The inner ring of a wheel bearing must be held on its axle. Design what holds it.

Datum is the outer face of the bearing. The axle is 130 across there and ends 2 mm below that face. It has three M12 threads on a radius of 40. The ring's face is flat from 136 to 156 across. Screws are M12, grade 8.8, on wedge-locking washers 2 thick and 19.5 across; expect about 38 kN from each when tight.

A flange rubbing on the rail pushes the axle sideways with up to 31 kN. A closed cover leaves a round space, 180 across and 34 deep, for this part and the screw heads, which are 7.5 high. Everything turns at 12.8 rpm in grease. Make 240 a year.

Three screws give 114 kN of clamping against 31 kN of side push, so the ring stays tight. A plain disc does the job: 150 across and 14 thick, with three holes of 13.5 on the radius of 40.

At 150 it bears on the ring from 136 to 148, inside its edge chamfer, and stays off everything outside the ring. Because the axle ends 2 mm short, the whole clamping force bends the disc between ring and screws. As a disc held at its rim it sees about 280 MPa. That is above the yield of mild steel but within C45, which settles the material.

With washers and heads the stack is 23.5 high, 10.5 clear of the cover. The disc is cut from normalised plate, since bar this thick may yield at 275 MPa. It is turned on both sides so that it sits flat, then drilled. Oil is enough protection in the grease.

The model, in FreeCAD:

```python
"""End plate."""

import FreeCAD as App
import Part
from FreeCAD import Vector
from math import cos, radians, sin

LEAD_IN = 1
END_PLATE_D, END_PLATE_T, END_SCREW_R = 150, 14, 40
CLEAR = {4: 4.5, 5: 5.5, 6: 6.6, 8: 9, 10: 11, 12: 13.5, 16: 17.5, 20: 22, 24: 26}


def ring(radius, count, start=0):
    return [(radius * cos(radians(start + k * 360 / count)), radius * sin(radians(start + k * 360 / count))) for k in range(count)]


def through(d, x, y):
    return Part.makeCylinder(d / 2, 200, Vector(x, y, -100))


plate = Part.makeCylinder(END_PLATE_D / 2, END_PLATE_T)
rims = [e for e in plate.Edges if isinstance(e.Curve, Part.Circle)]
plate = plate.makeChamfer(LEAD_IN, rims)
result = plate.cut([through(CLEAR[12], x, y) for x, y in ring(END_SCREW_R, 3)])
Part.show(result)
```
